- The rod of a spring balancer pulls on a robot's lower arm through this part, with 16 to 27 kN. Seen from the arm, the pull turns by about 180° between the two ends of the shoulder's travel.
- Arm: an iron lug with a blind bore, 30 mm across and 40 deep, and an M12 thread through the 26 mm of iron behind the bore's floor. The lug's face is the datum.
- Rod's eye: a spherical roller bearing, 30 x 62 x 25, centred 22 mm outside the datum. A loose spacer 9.5 long fills the gap to the lug.
- The bearing's inner ring must be clamped, so that it can't creep.
- There is access from the outer end only, and the part goes in after the balancer hangs in place.
- 300 a year.

This is a cantilever, so bending decides. At the lug's face it is 27,000 x 22 = 594,000 N mm. A 30 mm pin with a 13.5 mm hole has a section modulus of 2,540 mm³, which gives about 234 MPa, almost fully reversed over a whole swing of the arm. Plain carbon steel would leave little for fatigue, hence 42CrMo4.

The hole is there for an M12 screw, which runs through the whole pin into the lug's thread. It can be done up from outside and needs no second part behind.

- The shank is 74 long, while bearing, spacer and bore add up to 74.5. The pin therefore never bottoms, and its head clamps the inner ring through the spacer to the lug.
- The head is 38 across and 6 thick, to bear on the inner ring only.
- It is turned from bar, drilled, parted off and faced.

CAD program (build123d, mm):

```python
"""Eye pin, drawn along z from the outer face of its head (z = 0) to the end of its shank; the lug's face, the datum, lies at z = 40.5."""

import math
from functools import cache
from typing import NamedTuple
from build123d import *

LEAD_IN = 0.5  # chamfer on bores, spigots and shaft ends
CLEARANCE = {3: 3.4, 4: 4.5, 5: 5.5, 6: 6.6, 8: 9, 10: 11, 12: 13.5, 16: 17.5, 20: 24}
FAR = (0, 1, 0)
NEAR = (0, -1, 0)
FRONT = (1, 0, 0)
REAR = (-1, 0, 0)


def face(x, y, z, out):
    """The plane of a face that looks toward out."""
    return Plane((x, y, z), x_dir={FRONT: FAR, REAR: NEAR}.get(out, FRONT), z_dir=out)


def polar(radius, angle, centre=(0, 0)):
    return centre[0] + radius * math.cos(math.radians(angle)), centre[1] + radius * math.sin(math.radians(angle))


BALANCER_Y = -50
LUG_NEAR = -28
EYE_PIN_D = 30
EYE_PIN_IN = 40


def figure(points):
    """A sketch through (x, y) or (x, y, corner radius)."""
    with BuildSketch() as sketch:
        area = sum(a[0] * b[1] - b[0] * a[1] for a, b in zip(points, points[1:] + points[:1]))
        Polygon(*[p[:2] for p in (points if area > 0 else points[::-1])], align=None)
        for x, y, radius in (p for p in points if len(p) == 3):
            fillet(sketch.vertices().sort_by_distance((x, y, 0))[0], radius)
    return sketch.sketch


def prism(sketch, plane, length, taper=0, edge=0, mode=Mode.ADD):
    """Extrudes the sketch from the plane; edge rounds the end that it reaches."""
    with BuildPart() as part:
        extrude(plane * sketch, length, dir=plane.z_dir, taper=taper)
        if edge:
            fillet(part.faces().sort_by(Axis(plane.origin, plane.z_dir))[-1].edges(), edge)
    add(part.part, mode=mode)


def turn(profile, plane=Plane.XY, mode=Mode.ADD):
    """Revolves a profile of (diameter, height) or (diameter, height, corner radius) about the plane's normal."""
    section = Plane(plane.origin, plane.x_dir, -plane.y_dir) * figure([(p[0] / 2, *p[1:]) for p in profile])
    revolve(section, Axis(plane.origin, plane.z_dir), mode=mode)


def tube(d, bore, low, high, plane=Plane.XY, mode=Mode.ADD):
    turn([(bore, low), (d, low), (d, high), (bore, high)], plane, mode)


def drill(*sets):
    """Cuts sets of holes; threads are plain, at their major diameter."""
    holes = []
    for h in sets:
        profile = [(0, -h.drill_depth - 0.3 * h.drill), (h.drill, -h.drill_depth)]
        if h.kind != "drilled":
            profile += [(h.drill, -h.depth), (h.d, -h.depth)] if h.kind == "tapped" else [(h.d, -h.drill_depth)]
        profile += [(h.d, 0), (h.sink[0], 0), h.sink, (0, h.sink[1])] if h.sink else [(h.d, 0.5), (0, 0.5)]
        with BuildPart() as hole:
            turn(profile)
        holes += [at * hole.part for at in h.places]
    if holes:
        add(holes, mode=Mode.SUBTRACT)


class Round(NamedTuple):
    """Steps (diameter, length) from z = 0, outside and inside; grooves (diameter, z, width); threads (size, from, to)."""
    outside: list
    inside: list = ()
    grooves: list = ()
    bore_grooves: list = ()
    threads: list = ()
    keyways: list = ()
    holes: list = ()
    teeth: tuple = ()  # module, count
    broached: tuple = ()  # keyway in the bore: width, reach from the axis
    nose: float = LEAD_IN  # chamfer on the outside at z = 0

    @property
    def length(self):
        return sum(length for _, length in self.outside)

    @property
    def tooth_span(self):
        k = max(range(len(self.outside)), key=lambda k: self.outside[k][0])
        return sum(length for _, length in self.outside[:k]), sum(length for _, length in self.outside[:k + 1])


def stepped(steps, sense, nose=LEAD_IN):
    """The profile (diameter, z) of steps, with a lead-in on each edge that stands out; sense: 1 outside, -1 inside."""
    points, z = [], 0
    for k, (d, length) in enumerate(steps):
        broken = d - sense * 2 * LEAD_IN
        proud = lambda other: not 0 <= other < len(steps) or sense * (broken - steps[other][0]) > 0.4
        lead = LEAD_IN if k else nose
        points += [(d - sense * 2 * lead, z), (d, z + lead)] if proud(k - 1) else [(d, z)]
        z += length
        points += [(d, z - LEAD_IN), (broken, z)] if proud(k + 1) else [(d, z)]
    return points


BACKLASH, PRESSURE_ANGLE = 0.12, 20  # spur teeth are hobbed and case-hardened, then run in as pairs; their flanks are not ground


def tooth_flank(module, count, backlash=BACKLASH):
    """Radius and half angle of an involute tooth at its root, middle and tip."""
    pitch, alpha = module * count / 2, math.radians(PRESSURE_ANGLE)
    involute = lambda a: math.tan(a) - a
    half = lambda r: (math.pi * module / 2 - backlash) / (2 * pitch) + involute(alpha) - involute(math.acos(min(pitch * math.cos(alpha) / r, 1)))
    return [(r, math.degrees(half(r))) for r in (pitch - 1.25 * module, pitch, pitch + module)]


def toothed(module, count):
    """The outline of a spur gear, with a tooth on +x."""
    flank, step = tooth_flank(module, count), 360 / count
    with BuildLine() as tooth:
        rise = ThreePointArc(*[polar(r, -a) for r, a in flank])
        fall = ThreePointArc(*[polar(r, a) for r, a in flank[::-1]])
        Line(rise @ 1, fall @ 0)
        Line(fall @ 1, polar(flank[0][0], step - flank[0][1]))
    with BuildSketch() as outline:
        make_face([edge.rotate(Axis.Z, k * step) for k in range(count) for edge in tooth.edges()])
    return outline.sketch


def turned(r):
    """Blank, grooves, teeth, keyways and holes of a round piece."""
    with BuildPart() as part:
        turn(stepped(r.outside, 1, r.nose) + (stepped(r.inside, -1)[::-1] if r.inside else [(0, r.length), (0, 0)]))
        for d, z, width in r.grooves:
            tube(d + 30, d, z, z + width, mode=Mode.SUBTRACT)
        for d, z, width in r.bore_grooves:
            tube(d, 0, z, z + width, mode=Mode.SUBTRACT)
        if r.teeth:
            prism(toothed(*r.teeth), Plane.XY.offset(-1), r.length + 2, mode=Mode.INTERSECT)
        if r.broached:
            cut_keyway(*r.broached, -1, r.length + 1)
        for k in r.keyways:
            cut_pocket(k)
        drill(*r.holes)
    return part.part


def key_outline(length, width):
    with BuildSketch() as outline:
        SlotOverall(length, width, rotation=90)
    return outline.sketch


def cut_pocket(k):
    prism(key_outline(k.length, k.width), face(k.d / 2 - k.depth, 0, k.z, FRONT), k.depth + 1, mode=Mode.SUBTRACT)


def cut_keyway(width, reach, low, high):
    prism(figure([(0, -width / 2), (reach, -width / 2), (reach, width / 2), (0, width / 2)]), Plane.XY.offset(low), high - low, mode=Mode.SUBTRACT)


EYE_BEARING = (30, 62, 25)
EYE_PIN_LONG = LUG_NEAR + EYE_PIN_IN - BALANCER_Y + EYE_BEARING[2] / 2 - 0.5
EYE_PIN_HEAD = 6
EYE_PIN = Round([(38, EYE_PIN_HEAD), (EYE_PIN_D - 0.01, EYE_PIN_LONG)], [(CLEARANCE[12], EYE_PIN_HEAD + EYE_PIN_LONG)])


@cache
def make_eye_pin():
    return turned(EYE_PIN)


result = make_eye_pin()
```
